Hollow shaft for a robot joint's motor: 2,020 rpm, 2.9 N m peak, 156 N of thrust either way. A 17 mm cable tube stands inside it and must not be touched.

Stations start at the front bearing's front face, positive to the rear:

- Ring nut M24 × 1, threaded from −15.9 to −11; its inner step is at −17.5.
- Gear hub: 25 mm bore, −11 to 0, 3 × 3 × 8 key centred at −5. Nut, hub and bearing clamp together.
- Front bearing: 25 mm bore, 0 to 7.
- Lip seal for 28 mm, 8 to 12, in grease.
- Rotor: 30 mm bore, 16 to 36, pressed on from behind.
- Brake hub: 26 mm bore, 47 to 58, same key at 52.5; 2 N m.
- Rear bearing: 25 mm bore, 58 to 65, must slide off by hand.
- Encoder hub: 24 mm bore, 68 to 74, adjustable by 0.5, two set screws at 70, 90° apart.
- A circuit board stands at 75.5.

Quantity: 1,200 a year.

Order of fitting sets the profile. The diameters rise from both ends to a 33 mm collar, against which the rotor is pressed, so every piece slides over smaller steps to its own seat. A 28 mm shoulder at 7 backs the front bearing, and the nut clamps gear hub and bearing against it.

Torque hardly matters: 2.9 N m gives about 1.4 MPa in the 25/19 mm section, before the keyway. The seal land matters more, so I use tempered 42CrMo4, which can be induction hardened there. The shaft is turned, then land and seats are ground. The front bearing gets 0.01 mm of interference, the rear one 0.005 mm of play.

The bore is 19 mm in front and 20.5 mm behind. The front keyway then keeps 1.2 mm of wall; 20.5 mm there would leave 0.45 mm. The tube has at least 1 mm of air all round. A 0.2 mm flat takes one of the encoder's set screws.

The part in CadQuery (millimetres):

```python
"""Motor shaft. Its front end lies at z = 0, which is station -17 of the brief, and z grows to the rear.

The _Z values below count from a plane 31 mm in front of the front bearing's front face: take off 31 for the brief's stations.
"""

import cadquery as cq

EDGE, LEAD_IN = 0.4, 0.5
PILOT = 0.04
SEAT = 0.01
PRESS = 0.04
PUSH = 0.005
PLUG_WEB_Z = 20
BEARING = (25, 37, 7)
SHAFT_SEAL = (28, 35, 4)
SHAFT_Z, SHAFT_BORE, SHAFT_HOLLOW, SHAFT_HOLLOW_Z, NUT_THREAD, NUT_PITCH, RELIEF_W = 14, 19, 20.5, 40, 24, 1, 1.6
FRONT_BEARING_Z = 31
REAR_BEARING_Z = 89
KEY_W, KEY_L, KEY_SUNK, GEAR_KEY_Z, BRAKE_KEY_Z = 3, 8, 1.8, 26, 83.5
STACK_Z = 48
STACK = 18
ROTOR_BORE = 30
COLLAR_D = 33
ROTOR_Z, ROTOR_L = STACK_Z - 1, STACK + 2
BRAKE_HUB_Z = 78
BRAKE_HUB_BORE = 26
DECK_Z = 106.5
FLAT = 0.2
SHAFT_FLAT_W = 3
SCALE_T = 1
SENSOR_GAP = 0.4
SENSOR_T = 0.9
HUB_DISC_T = 1.2
MOTOR_HUB_L = 4
MOTOR_HUB_BORE = 24
SCALE_OFF = SENSOR_T + SENSOR_GAP + SCALE_T  # from a face of the sensor board to the back of its magnet ring
MOTOR_SCALE_Z = DECK_Z - SCALE_OFF
HUB_TRAVEL = 0.5  # no shoulder fixes a hub: it slides until its ring meets a gauge, and is locked there
MOTOR_SET_Z = MOTOR_SCALE_Z - HUB_DISC_T - MOTOR_HUB_L / 2


def measured_from(station, rows):
    """Rows of a turned section, (diameter, station, chamfer), moved to the piece's own origin."""
    return [(row[0], round(row[1] - station, 3), *row[2:]) for row in rows]


def corners(rows):
    """The section's corners as (radius, z), with its chamfers cut."""
    plain, out = [cq.Vector(row[0] / 2, row[1]) for row in rows], []
    for k, (row, here) in enumerate(zip(rows, plain)):
        near = (plain[k - 1], plain[(k + 1) % len(rows)])
        out += [here + (other - here).normalized() * row[2] for other in near] if len(row) > 2 else [here]
    return [(round(p.x, 4), round(p.y, 4)) for p in out]


def flat(shaft, z, width):
    """What a set screw's flat takes off a shaft."""
    return (
        cq.Workplane("XY")
        .box(2, shaft, width, centered=(False, True, True))
        .translate((shaft / 2 - FLAT, 0, z))
    )


SHOULDER_Z = FRONT_BEARING_Z + BEARING[2]
RELIEF_Z, RELIEF_D = PLUG_WEB_Z - RELIEF_W / 2, NUT_THREAD - 1.4 * NUT_PITCH
HUB_SEAT_Z, SHAFT_END_Z = MOTOR_SET_Z - MOTOR_HUB_L / 2 - HUB_TRAVEL, MOTOR_SCALE_Z + 0.3
MOTOR_SHAFT = measured_from(SHAFT_Z, [
    (SHAFT_BORE, SHAFT_Z, 0.3), (NUT_THREAD, SHAFT_Z, 0.7), (NUT_THREAD, RELIEF_Z), (RELIEF_D, RELIEF_Z), (RELIEF_D, RELIEF_Z + RELIEF_W),
    (NUT_THREAD, RELIEF_Z + RELIEF_W), (BEARING[0] - PUSH, RELIEF_Z + RELIEF_W + LEAD_IN), (BEARING[0] - PUSH, FRONT_BEARING_Z - 0.5), (BEARING[0] + SEAT, FRONT_BEARING_Z), (BEARING[0] + SEAT, SHOULDER_Z),
    (SHAFT_SEAL[0], SHOULDER_Z, EDGE), (SHAFT_SEAL[0], ROTOR_Z - 3), (COLLAR_D, ROTOR_Z - 1.5), (COLLAR_D, ROTOR_Z, 0.3), (ROTOR_BORE + PRESS, ROTOR_Z),
    (ROTOR_BORE + PRESS, ROTOR_Z + ROTOR_L, LEAD_IN), (SHAFT_SEAL[0], ROTOR_Z + ROTOR_L), (SHAFT_SEAL[0], BRAKE_HUB_Z, 0.2), (BRAKE_HUB_BORE - PILOT, BRAKE_HUB_Z),
    (BRAKE_HUB_BORE - PILOT, REAR_BEARING_Z - 1), (BEARING[0] - PUSH, REAR_BEARING_Z - 0.3), (BEARING[0] - PUSH, HUB_SEAT_Z - 1),
    (MOTOR_HUB_BORE - PILOT, HUB_SEAT_Z), (MOTOR_HUB_BORE - PILOT, SHAFT_END_Z, EDGE), (SHAFT_HOLLOW, SHAFT_END_Z, 0.3),
    (SHAFT_HOLLOW, SHAFT_HOLLOW_Z), (SHAFT_BORE, SHAFT_HOLLOW_Z - 0.27)])
KEYWAYS = [(BEARING[0] / 2 - KEY_SUNK, GEAR_KEY_Z), (BRAKE_HUB_BORE / 2 - KEY_SUNK, BRAKE_KEY_Z)]  # floor and middle; DIN 6885 A 3 x 3 x 8

shaft = cq.Workplane("XZ").polyline(corners(MOTOR_SHAFT)).close().revolve(360, (0, 0, 0), (0, 1, 0))
for floor, z in KEYWAYS:
    keyway = cq.Plane(origin=(floor, 0, z - SHAFT_Z), xDir=(0, 0, 1), normal=(1, 0, 0))
    shaft = shaft.cut(cq.Workplane(keyway).slot2D(KEY_L, KEY_W).extrude(KEY_W))
shaft = shaft.cut(flat(MOTOR_HUB_BORE - PILOT, MOTOR_SET_Z - SHAFT_Z, SHAFT_FLAT_W))

result = shaft
```
